- Middle layer of the block that joins a life-size posed figure's arm to its shoulder. Two bolts cross in it.
- Datum: the arm-lift bolt, M8, running front to back. x points outward, z up.
- The swing bolt, M8, runs along x at z = -20, in the layer's mid-plane.
- Inner end: flat against a disc at x = -58.
- A 15 mm layer on each face will copy this outline. All three fill a 48 mm fork.
- The swing bolt's springs, bearing and head need 17 mm beyond the outer end. With the arm down, the arm's outer wall has its inner face at x = 42. It turns round the lift bolt at that distance as the arm rises past level.
- Loads: 16 N m from a level arm; bolt pulls of 1,290 N (swing) and 2,480 N (lift).
- Dry indoor air. Two a year.

The fork leaves 48 - 2 × 15 = 18 mm for this layer, so I face it to 17.95 from thicker birch plywood and rout the outline. The swing bolt's 8.4 mm bore runs lengthwise through the middle, with 4.8 mm of wood on each side. It passes 20 mm below the lift bolt's bore, which leaves a web of 11.6 mm between them.

The outer end stops at x = 24. That gives 18 mm to the arm's wall, and the bolt's springs and head use 17. The top is at z = 35, below the wall's 42 when the arm is level. A square corner at (24, 35) would lie 42.4 mm from the lift bolt, and the side layers that copy it would strike the wall on the way up. So the corner is sloped from (24, 22) to (8, 35). The foot at z = -56 makes the root 91 mm high against the disc.

The part in CadQuery (millimetres):

```python
"""Shoulder tongue core, drawn flat: y here is the brief's z, and z runs along the lift bolt, with the layer's mid-plane at z = 9."""

import cadquery as cq

PLY = 10
CORE = 18
PLAY = 0.05  # between the layers of a stack, and between two stacks that mesh: a glue line, or the play that the bolt closes
LEAD_IN = 0.6
BORE = {4: 4.3, 5: 5.3, 6: 6.4, 8: 8.4, 10: 10.5}  # pivot holes by bolt size: ISO 273, fine
SHOULDER_TURN_X = 178
ARM_X = 304
SHOULDER_DROP = 20
SHOULDER_PLATE_X = 40
SHOULDER_TONGUE_ROOT, SHOULDER_TONGUE_END = SHOULDER_TURN_X + SHOULDER_PLATE_X + CORE + PLY - ARM_X, 24
SHOULDER_TONGUE = [(SHOULDER_TONGUE_ROOT, -56), (SHOULDER_TONGUE_END, -56), (SHOULDER_TONGUE_END, 22), (8, 35), (SHOULDER_TONGUE_ROOT, 35)]

size = 8

# A plate that is faced to size on both sides, with a led-in pivot hole
plate = (
    cq.Workplane("XY", origin=(0, 0, PLAY / 2))
    .polyline(SHOULDER_TONGUE)
    .close()
    .extrude(CORE - PLAY)
    .faces(">Z")
    .workplane(origin=(0, 0, 0))
    .hole(BORE[size])
    .faces("|Z")
    .edges("%CIRCLE")
    .chamfer(LEAD_IN)
)

# A hole in the middle of the thickness, from edge to edge
edge_hole = (
    cq.Workplane("YZ", origin=(SHOULDER_TONGUE_ROOT, -SHOULDER_DROP, CORE / 2))
    .circle(BORE[size] / 2)
    .extrude(SHOULDER_TONGUE_END - SHOULDER_TONGUE_ROOT)
)

result = plate.cut(edge_hole)
```
